This is the moving top of a toy frog's mouth. All positions are from its hinge axis, a 5 mm steel pin 63 mm long through a body nose 24 mm wide, which reaches 7.5 mm ahead of the axis. A lifter with a 7 mm round tip pushes up from below, 35 mm ahead and 9.5 mm off centre; its tip rises from 6 mm below the axis to level with it, and the lip must then open by at least 10 mm. Two eyes stand on top, 11 mm ahead and 22 mm either side, each on an 8 mm dowel. The lower jaw's flat top lies 7.5 mm below the axis and runs 18 mm behind it, 24 mm either side. Opened by hand, the jaw must stop against that top at about 16°, with 90 N at the lip. A 14 mm bar crosses 27 mm behind and 7.5 mm above the axis. Yearly need: 50,000.

A 6 mm lift at 35 mm swings the jaw 10°. With the lip 66.5 mm ahead of the hinge, it opens 11.5 mm.

The jaw is a flat beech board, 12 mm thick, routed in one outline with the grain fore and aft. That puts the grain along the two ears that straddle the nose. Each ear is 19.5 mm wide, with a 5.5 mm hole that runs on the pin.

The stop needs no extra piece. The ears run on 18 mm behind the hinge as heels, bevelled by 16° underneath, so they land flat and not on an edge. 90 N at the lip gives 90 × 66.5/10.5 = 570 N on roughly 240 mm², or 2.4 MPa. The pin then carries 660 N over 2 × 19 × 5 mm, 3.5 MPa.

The dowel holes are 9 mm deep and blind, which leaves 3 mm of wood, so the underside stays whole. The edges round the two faces are rounded to 1.5 mm. The bevels are cut after that and leave the heels' lower edges sharp, so these must be sanded to about 0.5 mm before painting.

CAD program (FreeCAD, mm):

```python
"""Upper jaw."""

import math

import FreeCAD as App
import Part
from FreeCAD import Vector

EDGE = 1.5  # radius on the edges of boards and wheels
PLAY = 0.5  # running play in wood, on a diameter or on each side of the nose
GLUE_GAP = 0.05  # a hole in wood is this much over what is glued into it
SIDES = (1, -1)  # the frog's left and right
UPPER_JAW_T = 12
BODY_T = 24  # slim, so that a finger passes between it and the wheels and thighs
NOSE_R = 7.5  # the body's round nose carries the hinge
EAR_IN, EAR_X = BODY_T / 2 + PLAY, 32  # the upper jaw's ears straddle the nose
HEEL_X, HEEL_L = 26, 18  # behind the hinge each ear runs on as a heel
JAW_STOP = 16  # opened by hand, until the bevels under the heels lie flat on the lower jaw's shoulders
HEEL_START = (NOSE_R - UPPER_JAW_T / 2 * math.cos(math.radians(JAW_STOP))) / math.sin(math.radians(JAW_STOP))
HEEL_RISE = (HEEL_L - HEEL_START) * math.tan(math.radians(JAW_STOP))
UPPER_JAW_HALF = [(10, -66.5, 19), (27, -50.5, 26), (52, -46, 12), (51, -25.5, 12), (EAR_X, -14, 8), (EAR_X, 5, 6), (HEEL_X, HEEL_L, 4),
                  (EAR_IN, HEEL_L, 2), (EAR_IN, -NOSE_R - 1, 3.5)]
EYES = [(side * 22, -11) for side in SIDES]
DOWEL_D = 8
DOWEL_HOLE_D = DOWEL_D + GLUE_GAP
DOWEL_DEPTH = 9  # it stands on the floor of a blind hole in the upper jaw
PIN_D = 5  # hinge of the jaw


def outline(corners):
    """A face from its corners, each rounded to its radius."""
    points = [Vector(x, y, 0) for x, y, radius in corners]
    arcs = []
    for i, (x, y, radius) in enumerate(corners):
        point = points[i]
        back = (points[i - 1] - point).normalize()
        ahead = (points[(i + 1) % len(points)] - point).normalize()
        half_angle = back.getAngle(ahead) / 2
        reach = radius / math.tan(half_angle)
        middle = (back + ahead).normalize() * (radius / math.sin(half_angle) - radius)
        arcs.append((point + back * reach, point + middle, point + ahead * reach))

    edges = []
    for i, (start, middle, end) in enumerate(arcs):
        edges.append(Part.LineSegment(arcs[i - 1][2], start).toShape())
        edges.append(Part.Arc(start, middle, end).toShape())
    return Part.Face(Part.Wire(edges))


def both_sides(half):
    return half + [(-x, y, radius) for x, y, radius in reversed(half)]


def rims(part):
    """The edges round a board's two faces."""
    return [edge for face in part.Faces if abs(face.normalAt(0, 0).z) > 0.999 for edge in face.Edges]


face = outline(both_sides(UPPER_JAW_HALF))
face.translate(Vector(0, 0, -UPPER_JAW_T / 2))
jaw = face.extrude(Vector(0, 0, UPPER_JAW_T))
jaw = jaw.makeFillet(EDGE, rims(jaw))

# the bevel under the heels
bottom = -UPPER_JAW_T / 2
bevel = Part.Face(Part.makePolygon([
    Vector(-EAR_X, HEEL_START, bottom),
    Vector(-EAR_X, HEEL_L, bottom),
    Vector(-EAR_X, HEEL_L, bottom + HEEL_RISE),
    Vector(-EAR_X, HEEL_START, bottom),
])).extrude(Vector(2 * EAR_X, 0, 0))
jaw = jaw.cut(bevel)

for x, y in EYES:
    jaw = jaw.cut(Part.makeCylinder(DOWEL_HOLE_D / 2, DOWEL_DEPTH, Vector(x, y, UPPER_JAW_T / 2), Vector(0, 0, -1)))
jaw = jaw.cut(Part.makeCylinder((PIN_D + PLAY) / 2, 2 * (EAR_X + 1), Vector(-EAR_X - 1, 0, 0), Vector(1, 0, 0)))

result = jaw
Part.show(result)
```
